Film winds itself into the grooves of a shredder's rotor and has to be combed out. The rotor has 19 grooves, 35.5 wide and 67.5 apart, the middle one at mid-machine. Knives in them reach a radius of 135; those on the ribs between are 33.5 wide and reach 150. The rotor's front side runs upward at work, and downward when the motor is reversed. The bar lies on a crossbeam 1,350 long between two end walls, in a seat 11 deep that slopes from 159 before and 160 above the axis to 120 before and 106 above. Below it are the upper lips of loose screens, which it must keep from lifting into the knives. A lump jammed at one groove can press with the full stall torque: 8,000 N m/0.14 m = 57 kN. One bar per machine makes 40 a year.

Nineteen teeth, one to a groove, reach in between the rib knives to a radius of 139, 4 short of the groove knives. They taper from 30 to 24 over their 18 mm length, so a rib knife passes with about 3 at each side. Between the teeth the edge stays over 6 from the rib knives' tips.

At work the rotor drags scrap upward, which presses the bar into its seat. The seat ends 22 short of the teeth's tips, so a jam there also levers at a screw, 21 above the seat's edge: 57 × 22/21 = 60 kN, which an M16 of class 10.9 holds. A jam loads one tooth, at worst at its tip: 57,000 × 18/1,125 is about 910 MPa. Structural steel would bend; wear steel of 450 HB yields only at about 1,200 MPa, and it also resists the rubbing of the chips.

At 15 thick the bar stands 4 proud of its seat, over the screens' lips. It is laser-cut with its teeth, 1,349 long to drop between the end walls. Nineteen M16 screws of class 10.9, one behind each tooth, are countersunk so that film can't catch on their heads. A jam with the rotor reversed sets their size and place. This pulls a tooth off the seat, and the bar tilts about its upper edge, 88 from the tip. Ten M12 screws, 135 apart and 28 below that edge, would not hold it: 57 × 88/28 = 179 kN, where a countersunk M12 of class 10.9 breaks at about 70. The M16 screws stand 45 below the edge: 57 × 88/45 = 111 kN, under the 130 or so at which one breaks. The bar itself bends most at that screw, 43 from the tip. Spread at 45° from the tooth's root, the load is borne by 80 of the bar's length, less the countersunk hole: 57,000 × 43/2,200 is about 1,110 MPa, still under the yield. The screws are 40 long, and the crossbeam's designer is asked for nineteen M16 threads to match, 30 deep.

The part in build123d (millimetres):

```python
"""Stripper bar."""

from build123d import *

RIGHT = (1, 0, 0)
FRONT = (0, -1, 0)
BACK = (0, 1, 0)


def at(point, way):
    """The place of a screw, pin or ring: its z points along way."""
    return Plane(origin=point, x_dir=BACK if way[0] else RIGHT, z_dir=way).location


def oblong(u0, u1, v0, v1, *radius):
    return [(u0, v0, *radius), (u1, v0, *radius), (u1, v1, *radius), (u0, v1, *radius)]


HALF = 675  # half the chamber's width
CLEAR = {4: 4.5, 5: 5.5, 6: 6.6, 8: 9, 10: 11, 12: 13.5, 16: 17.5, 20: 22, 24: 26}
SUNK_HEAD = {8: 17.92, 12: 26.88, 16: 33.6}
STRIPPER = Pos(0, -215, 218) * Rot(36, 0, 0)  # the crossbeam's sloping face: z runs up it
STRIPPER_FROM, STRIPPER_TO, STRIPPER_T, STRIPPER_SEAT = -80, -150, 15, 11
STRIPPER_FACE = STRIPPER * Pos(0, STRIPPER_SEAT - STRIPPER_T, 0)  # it stands over the screens' upper lips, and keeps them from lifting into the knives
COMB_W, COMB_H, COMB_FLANK = 30, 18, 80
TRACK = 33.75
TRACKS = 39
STRIPPER_SCREWS = [STRIPPER_FACE * at((2 * TRACK * k, 0, -125), FRONT) for k in range(-9, 10)]  # one behind each tooth, low enough to hold it when the rotor jams in reverse
HIGH = (Align.CENTER, Align.CENTER, Align.MAX)
CUT = Mode.SUBTRACT


def outline(points, holes=()):
    """A sketch through corners (u, v) or (u, v, radius), less holes (diameter, centres)."""
    corners = [p[:2] for p in points]
    area = sum(a[0] * b[1] - a[1] * b[0] for a, b in zip(corners, corners[1:] + corners[:1]))
    with BuildSketch() as sketch:
        Polygon(*(corners if area > 0 else corners[::-1]), align=None)
        for u, v, radius in (p for p in points if len(p) == 3):
            fillet(sketch.vertices().sort_by_distance((u, v, 0))[0], radius)
        for d, centres in holes:
            with Locations(*centres):
                Circle(d / 2, mode=CUT)
    return sketch.sketch


def drill(places, d, depth, start=0):
    """Holes down the z of each place, from start to depth under it."""
    with Locations(*[place * Pos(0, 0, -start) for place in places]):
        Cylinder(d / 2, depth - start, align=HIGH, mode=CUT)


def countersink(places, d, depth):
    """Clearance holes for ISO 10642 screws."""
    drill(places, CLEAR[d], depth)
    with Locations(*places):
        Cone(d / 2, SUNK_HEAD[d] / 2, (SUNK_HEAD[d] - d) / 2, align=HIGH, mode=CUT)


with BuildPart() as part:
    with BuildSketch(Plane(STRIPPER_FACE * at((0, 0, 0), FRONT))):
        add(outline(oblong(0.5 - HALF, HALF - 0.5, STRIPPER_TO, STRIPPER_FROM)))
        with Locations((0, STRIPPER_TO - COMB_H / 2)):
            with GridLocations(2 * TRACK, 0, TRACKS // 2, 1):
                Trapezoid(COMB_W, COMB_H, COMB_FLANK, rotation=180)
    extrude(amount=-STRIPPER_T)
    countersink(STRIPPER_SCREWS, 16, STRIPPER_T)

result = part.part
```
